A small motor drives a nylon crown gear at right angles; this piece is the first gear, on the motor's shaft. Distances run along the shaft from the crown gear's axis.

- Shaft: 2.0 mm steel, tip at 5.5 mm, with a straight knurl from 6 to 9.5 mm whose ridges stand 0.03 mm proud. The motor's nose is at 14.9 mm.
- Crown gear: 24 teeth for a 3:1 reduction, module 0.5, teeth between radii of 6 and 7.1 mm. Its web lies 2.85 mm from the shaft's axis, and its teeth stand 1.0 to 1.2 mm above the web.
- A gear of 3.9 mm radius turns round the crown gear's axis and must not be touched.
- Up to 1.6 mN m stalled, and 5,900 rpm free.
- It must seat at the right depth without measuring.

The need is 80,000 a year.

A 3:1 reduction to 24 teeth means eight teeth here. So few would be undercut at the standard profile, so it is shifted by 0.5 module, close to the 0.53 that avoids undercut. The tip diameter is 5.3 mm, which clears the crown gear's web by 0.2 mm.

The bore is blind. Pressed on until its floor meets the shaft's tip, the gear finds its own depth. The 0.8 mm floor puts its end 4.7 mm from the crown gear's axis, 0.8 mm clear of the small gear there. The teeth are 5 mm long and span the whole mesh, with the steel shaft inside them.

The bore is 1.97 mm, a light press on the shaft that the knurl bites into. Only 0.54 mm of plastic remains under the tooth roots, so a heavier press would risk splitting it. A 4.2 mm hub, 1.2 mm long, strengthens the open end. Moulded acetal runs well against nylon, and stall puts only 1.6 / 2 = 0.8 N on the teeth.

The part in FreeCAD (millimetres):

```python
"""Pinion."""

import FreeCAD as App
import Part
from FreeCAD import Vector
from math import acos, cos, degrees, pi, radians, sin, tan

MODULE = 0.5
PRESSURE = 20
BACKLASH = 0.05
PINION_TEETH = 8
PINION_SHIFT, PINION_ADDENDUM, PINION_DEDENDUM = 0.5, 0.8, 1.45
PIN_D = 2
KNURL_PRESS = 0.03  # on the diameter, under the knurl
PINION_L, PINION_FLOOR, PINION_HUB_D, PINION_HUB_L = 5, 0.8, 4.2, 1.2


def polar(r, angle):
    return Vector(r * cos(radians(angle)), r * sin(radians(angle)), 0)


def toothed(teeth, shift, addendum=1, dedendum=1.25):
    """An involute outline with one tooth on +x."""
    pitch_r, angle = MODULE * teeth / 2, radians(PRESSURE)
    base, tip, root = pitch_r * cos(angle), pitch_r + MODULE * (addendum + shift), pitch_r + MODULE * (shift - dedendum)
    thick = MODULE * (pi / 2 + 2 * shift * tan(angle)) - BACKLASH

    def half(r):
        a = acos(min(1, base / r))
        return degrees(thick / 2 / pitch_r + tan(angle) - angle - tan(a) + a)

    foot = max(base, root)
    flank = [foot, (foot + tip) / 2, tip]
    edges = []
    for k in range(teeth):
        mid, step = 360 * k / teeth, 360 / teeth
        if foot > root:
            edges.append(Part.makeLine(polar(root, mid - half(root)), polar(foot, mid - half(foot))))
        edges.append(Part.Arc(*[polar(r, mid - half(r)) for r in flank]).toShape())
        edges.append(Part.makeLine(polar(tip, mid - half(tip)), polar(tip, mid + half(tip))))
        edges.append(Part.Arc(*[polar(r, mid + half(r)) for r in reversed(flank)]).toShape())
        if foot > root:
            edges.append(Part.makeLine(polar(foot, mid + half(foot)), polar(root, mid + half(root))))
        edges.append(Part.makeLine(polar(root, mid + half(root)), polar(root, mid + step - half(root))))
    return Part.Face(Part.Wire(edges))


def make_pinion():
    """It is pressed on until the floor of its bore meets the shaft's tip. z = 0 is its closed end, 4.7 from the crown gear's axis; +z points to the motor."""
    r, end = (PIN_D - KNURL_PRESS) / 2, PINION_L + PINION_HUB_L
    gear = toothed(PINION_TEETH, PINION_SHIFT, PINION_ADDENDUM, PINION_DEDENDUM).extrude(Vector(0, 0, PINION_L))
    hub = Part.makeCylinder(PINION_HUB_D / 2, PINION_HUB_L, Vector(0, 0, PINION_L))
    bore = Part.makeCylinder(r, end - PINION_FLOOR, Vector(0, 0, PINION_FLOOR))
    lead_in = Part.makeCone(r, r + 0.3, 0.5, Vector(0, 0, end - 0.5))
    return gear.fuse(hub).removeSplitter().cut(bore).cut(lead_in)


result = make_pinion()
Part.show(result)
```
